A depth camera looks out of a shallow recess in a robot's plastic front shell and watches the floor ahead. This part holds it there; 200 a year.

- Camera: 90 x 18 x 16 mm, 70 g. Four lens barrels, 5 across and 13 long, stand on its front at x -33, -20, -8 and 34 from its middle.
- It must look 15 degrees below level, while the recess's floor faces 27 degrees above level. The shell is 3 mm thick.
- The lens tips stand level with the recess's outer face, in openings 8 mm high.
- A flat metal strap across the camera's back is screwed to the camera and holds it in. The screws from strap to cradle, 4.2 mm tapping and 13 long, lie at x ±51.5, 1.5 below the camera's middle.
- No screw may show on the shell, and the camera should need no aiming after assembly.
- The camera must come out for service.

Camera and shell differ by 42 degrees, so the part is a wedge with a pocket. At 200 a year I sinter it from PA12: the odd angle is free, and no mould is needed.

It is 114 mm wide and 13 mm high. Its front is cut to the slope of the shell's inner face, less 0.1 mm for adhesive, and is bonded there, so nothing shows outside. Ahead of the camera the wedge is about 4 mm thick at the top and 15 mm at the bottom.

Four bores of 5.4 mm take the lens barrels with 0.2 mm all round. They fix the camera's place and keep it from rolling, but they are only 6 to 11 mm long and alone would let it tip by 2 to 4 degrees. Where it points is fixed by the strap, which is screwed to the camera and lies flat on the cradle's back. Pins through two of the bores set the cradle in the shell's openings while the glue cures. The pocket is 91 mm wide and 16.5 deep, open above and below, so the camera's case touches nothing else that could push it off line. Two pilot holes, 3.3 mm and 15 deep, take the strap's screws from behind.

The model, in CadQuery:

```python
"""Camera cradle. In the camera's axes. It is bonded behind the recess on two pins through the eyes, so the camera goes with the shell."""

import cadquery as cq

WALL = 3  # formed ABS
GLUE = 0.1
CAMERA_Y = -326.5
CAMERA_Z = 1032
CAMERA_LEAN = 27
CAMERA_EYES, CAMERA_SLOT, EYE_D = (-33, 34), (-14, 20), 8
pairs = lambda x, ys: [(i * x, y) for y in ys for i in (-1, 1)]
PILOT = (3.3, 15)
CAMERA_UNIT = (90, 18, 16)
LENS_D = 5
LENS_L = 13
LENSES = [(x, 0) for x in (*CAMERA_EYES, *(CAMERA_SLOT[0] + i * (CAMERA_SLOT[1] - EYE_D) / 2 for i in (-1, 1)))]
CRADLE, CRADLE_SCREWS, CRADLE_PLAY = (57, -8, 5), pairs(51.5, (-1.5,)), 0.2
CAMERA_SEAT = cq.Location((0, CAMERA_Y, CAMERA_Z), (1, 0, 0), 90 - CAMERA_LEAN)  # floor of its recess
CAMERA_TILT = 15  # the lenses stand in the shell's eyes and see 87 x 58 degrees: the floor from 1.07 m ahead
CAMERA = cq.Location((0, CAMERA_Y - 0.5, CAMERA_Z - 0.8), (1, 0, 0), 90 + CAMERA_TILT) * cq.Location(
    (0, 0, -LENS_L - CAMERA_UNIT[2])
)  # its back

half_width, y0, y1 = CRADLE
height = CAMERA_UNIT[2] + 2 * LENS_L
shell_back = cq.Plane(CAMERA.inverse * CAMERA_SEAT * cq.Location((0, 0, -WALL - GLUE)))

lens_holes = cq.Workplane("XY").pushPoints(LENSES).circle(LENS_D / 2 + CRADLE_PLAY).extrude(height)
beyond_shell = cq.Workplane(shell_back).rect(4 * half_width, 4 * half_width).extrude(2 * height)
camera_room = cq.Workplane("XY").box(
    CAMERA_UNIT[0] + 1, CAMERA_UNIT[1], CAMERA_UNIT[2] + 0.5, centered=(True, True, False)
)
pilots = cq.Workplane("XY").pushPoints(CRADLE_SCREWS).circle(PILOT[0] / 2).extrude(PILOT[1])

cradle = (
    cq.Workplane("XY", origin=(0, (y0 + y1) / 2, 0))
    .box(2 * half_width, y1 - y0, height, centered=(True, True, False))
    .edges("|Z")
    .fillet(2)
    .cut(lens_holes)
    .cut(beyond_shell)
    .cut(camera_room)
    .cut(pilots)
)

result = cradle
```
